Loose cartons and shoes must be kept off the load cells under the corners of a weighing conveyor by a guard that hangs from the floating frame and covers a cell's outer side and end. The frame's tube is 38.1 mm wide and offers two M6 threads, one in its end face 12 mm above the underside and one in the underside on the centreline, 151 mm from the end; under the tube the fixed cell with its bolts and seat fills up to 20 mm either side of the centreline, from 24 to 99 mm down, with the cell itself ending 178 mm from the tube's end. Guard and frame sway by 1 mm and may touch nothing fixed, including a box 49 mm outside the centreline; a spanner must still reach the bumper screw that limits this sway, 70 mm down, 45 mm inside the centreline and 194 mm from the tube's end; 400 guards of this hand are needed a year, for a dusty hall with the odd splash.

The guard is part of the weighed side, so a touch on the cell's seat would falsify the reading. Its side sheet therefore runs with its inner face 24 mm from the centreline, 4 mm clear of the seat, of which the sway takes 1 mm.

It carries only itself and small knocks, so 2 mm DC01 sheet is enough. Laser cutting and two folds make it without a tool of its own, and powder coating protects it.

The side reaches 183 mm back from the tube's end, just past the cell, and from 20 to 102 mm below the tube, just past the seat. One fold closes the end. There the sheet rises 21 mm above the tube's underside to reach the end screw.

The other fold turns a 44 mm wide tab under the tube for the second screw. With screws in two directions the guard cannot swing. Both holes are 7 mm, which takes up small errors of folding. The side's free end is stepped to leave a spanner room on its way to the bumper screw, and free corners are rounded to 3 mm.

CAD program (OpenSCAD, mm):

```openscad
// Right corner guard.

$fn = 96;

eps = 0.01;

GUARD_T = 2;
GUARD_L = 183;
GUARD_OUT = 26;
GUARD_IN = 24;
// from the underside of the weigh frame
GUARD_LOW = -102;
GUARD_STEP = -55;
GUARD_HIGH = -20;
GUARD_END = 21;
GUARD_TAB_X = -151;
GUARD_TAB_W = 44;
GUARD_TAB_IN = 12;
GUARD_SCREW_Z = 12;
WIDE_CLEARANCE = 7;  // M6
CORNER_R = 3;  // on sheet corners that stand free

// A box between two values on each axis.
module block(x, y, z)
    translate([x[0], y[0], z[0]])
        cube([x[1] - x[0], y[1] - y[0], z[1] - z[0]]);

// A hole up from the origin, open at both ends.
module drill(d, depth)
    translate([0, 0, -eps]) cylinder(d = d, h = depth + 2 * eps);

// A rectangle from the origin with that one corner rounded.
module rounded(a, b, r)
    hull() {
        translate([r, r]) circle(r);
        translate([r, 0]) square([a - r, b]);
        translate([0, r]) square([a, b - r]);
    }

// The section of a folded sheet: legs a along x and b along y, outer corner at the origin, inside radius t.
module folded(a, b, t)
    difference() {
        rounded(a, b, 2 * t);
        translate([t, t]) rounded(a, b, t);
    }

// The waste outside a rounded corner at p; way gives the signs towards the metal.
module corner(p, way)
    translate(p) scale(way)
        difference() {
            translate([-eps, -eps]) square(CORNER_R + eps);
            translate([CORNER_R, CORNER_R]) circle(CORNER_R);
        }

module sheet()
    difference() {
        union() {
            translate([GUARD_T, -GUARD_OUT, GUARD_LOW])
                linear_extrude(GUARD_HIGH - GUARD_LOW)
                    mirror([1, 0]) folded(GUARD_L + GUARD_T, GUARD_OUT + GUARD_IN, GUARD_T);
            block([0, GUARD_T], [2 * GUARD_T - GUARD_OUT, GUARD_IN], [GUARD_HIGH - eps, GUARD_END]);
        }

        // opens the way to the bumper screw
        block([-GUARD_L - eps, GUARD_TAB_X - GUARD_TAB_W / 2], [-GUARD_OUT - eps, 0], [GUARD_STEP, GUARD_HIGH + eps]);

        // free corners of the long wall
        translate([0, GUARD_T - GUARD_OUT + eps, 0]) rotate([90, 0, 0])
            linear_extrude(GUARD_T + 2 * eps) {
                corner([-GUARD_L, GUARD_LOW], [1, 1]);
                corner([-GUARD_L, GUARD_STEP], [1, -1]);
            }

        // free corners of the short wall
        translate([-eps, 0, 0]) rotate([90, 0, 90])
            linear_extrude(GUARD_T + 2 * eps) {
                corner([GUARD_IN, GUARD_LOW], [-1, 1]);
                corner([GUARD_IN, GUARD_END], [-1, -1]);
                corner([2 * GUARD_T - GUARD_OUT, GUARD_END], [1, -1]);
            }
    }

module tab()
    translate([GUARD_TAB_X - GUARD_TAB_W / 2, 0, 0]) rotate([90, 0, 90])
        linear_extrude(GUARD_TAB_W)
            translate([-GUARD_OUT, 0]) mirror([0, 1])
                folded(GUARD_OUT + GUARD_TAB_IN, eps - GUARD_HIGH, GUARD_T);

module right_corner_guard()
    difference() {
        union() {
            sheet();
            tab();
        }
        translate([GUARD_TAB_X, 0, -GUARD_T]) drill(WIDE_CLEARANCE, GUARD_T);
        translate([0, 0, GUARD_SCREW_Z]) rotate([0, 90, 0]) drill(WIDE_CLEARANCE, GUARD_T);
    }

right_corner_guard();
```
